This screw drives the plate of a table fruit press. It is turned by a cross bar at the top, runs in a fixed nut and pushes on a cup below.

Heights are from its lower end face.

- Nut: Tr28 x 5, right hand, 39 mm long, smallest bore 23 mm. The screw enters from above. The nut covers 28 to 67 mm with the plate up, 356 to 395 with it down.
- Thrust pad: its peg, 8.04 mm in diameter and 7 long, is pressed into the end face.
- Cup: 22 mm bore, round the lowest 16 mm. Two 4 mm points, centred at 9 mm, reach in to 8.5 mm from the axis. They lift the plate, but must run free in pressing, even after 3 mm of pad wear.
- Stop collar: 22 mm bore, 11 mm long, held by a tight 6 mm cross pin at 22.5 mm. It meets the nut with the plate up. It turns in a recess at the top of the cup, 1 mm above the recess's floor with a new pad, so that the pad does the pressing.
- Bar: 16 mm, sliding crosswise at 436 mm.
- 10 kN and 40 N·m; at worst 25 kN and 80 N·m.
- Greased, damp; 3,000 a year.

Entry from above settles the lower end: whatever is on it must pass the nut's 23 mm bore. So the lowest 29 mm are plain, 21.8 mm in diameter, which also turns freely in the cup's 22 mm bore and passes through the collar's.

The lifting groove is 8 mm wide, from 6.5 to 14.5 mm. That leaves 0.5 mm under the points and 3.5 above them for wear. Its 16 mm core surrounds the 8 mm peg hole, so this is the weakest section: 151 mm², or 66 MPa at 10 kN and 166 at 25.

The collar allows less wear than the groove does. Once the pad has lost 1 mm, the collar lands on the cup and its pin takes the thrust, so the pad must be renewed before then.

The thread runs up to 401.5 mm, past the nut's highest reach, and ends in a relief 22 mm in diameter. The head is 30 mm across and 43 long, with a 16.5 mm hole for the bar. Overall length is 452 mm.

I turn it from C45 bar between chuck and centre; the peg hole's 60° mouth takes the centre. The cross holes are made in a jig. Yellow zinc protects it under the grease.

The part in CadQuery (millimetres):

```python
"""Screw."""

from math import radians, tan
import cadquery as cq

EDGE = 0.5  # broken edges
THREAD_D, PITCH, FLANK = 28, 5, 30
ROOT_D = 22.5
GROOVE_FLAT = 1.8  # at the root of both threads; leaves 0.2 of backlash
SOCKET_L = 33
SOCKET_FLOOR = 5
RECESS_L = 9
PAD_T = 3
PEG_D = 8
DOG_D = 4
DOG_PLAY = 0.5
KEEPER_H = 17  # above the plate
SCREW_L, HEAD_D, HEAD_L, SCREW_CHAMFER = 452, 30, 43, 1.5
TIP_D, TIP_L = 21.8, 29
NECK_D, NECK_W = 16, 8  # groove for the dog points, which stay clear even when the pad has worn away
NECK_Z = KEEPER_H - SOCKET_FLOOR - PAD_T - DOG_D / 2 - DOG_PLAY  # its lower flank, which lifts the plate
PEG_HOLE_L, DRILL_POINT = 9.5, 140  # reamed for the peg
CENTRE_D, CENTRE_ANGLE = 10, 60  # the hole's mouth takes the lathe's centre
RELIEF_D, RELIEF_W = 22, 7.5  # thread relief under the head
SHOULDER_Z = SCREW_L - HEAD_L
CROSS_D, CROSS_Z = 16.5, 436
STOP_L = 11
STOP_GAP = 1  # over the floor of the recess, so that the pad does the pressing
STOP_Z = SOCKET_L - RECESS_L + STOP_GAP + STOP_L / 2 - SOCKET_FLOOR - PAD_T  # its middle, from the screw's tip
PIN_D = 6


def thread_groove(root_r, open_r):
    """One turn of a trapezoidal groove that starts on +x at z = 0."""
    flat = GROOVE_FLAT / 2
    mouth = flat + abs(open_r - root_r) * tan(radians(FLANK / 2))
    path = cq.Wire.makeHelix(PITCH, PITCH, root_r)
    return (
        cq.Workplane("XZ")
        .polyline([(root_r, -flat), (open_r, -mouth), (open_r, mouth), (root_r, flat)])
        .close()
        .sweep(path, isFrenet=True)
    )


crest, relief, c = THREAD_D / 2, RELIEF_D / 2, SCREW_CHAMFER
relief_z, tip, peg = SHOULDER_Z - RELIEF_W, TIP_D / 2, PEG_D / 2
body = (
    cq.Workplane("XZ")
    .polyline([
        (0, PEG_HOLE_L + peg / tan(radians(DRILL_POINT / 2))), (peg, PEG_HOLE_L),
        (peg, (CENTRE_D / 2 - peg) / tan(radians(CENTRE_ANGLE / 2))), (CENTRE_D / 2, 0),
        (tip - EDGE, 0), (tip, EDGE),
        (tip, NECK_Z), (NECK_D / 2, NECK_Z), (NECK_D / 2, NECK_Z + NECK_W), (tip, NECK_Z + NECK_W),
        (tip, TIP_L), (crest, TIP_L + crest - tip), (crest, relief_z), (relief, relief_z), (relief, SHOULDER_Z),
        (HEAD_D / 2, SHOULDER_Z), (HEAD_D / 2, SCREW_L - c), (HEAD_D / 2 - c, SCREW_L), (0, SCREW_L),
    ])
    .close()
    .revolve(360, (0, 0, 0), (0, 1, 0))
)

groove = thread_groove(ROOT_D / 2, crest + EDGE).val()
thread = cq.Workplane("XY").newObject(
    [groove.moved(cq.Location((0, 0, z))) for z in range(TIP_L - PITCH, SHOULDER_Z - PITCH, PITCH)]
)

cross_holes = (
    cq.Workplane("YZ")
    .pushPoints([(0, CROSS_Z)]).circle(CROSS_D / 2)
    .pushPoints([(0, STOP_Z)]).circle(PIN_D / 2)
    .extrude(HEAD_D, both=True)
)

result = body.cut(thread).cut(cross_holes)
```
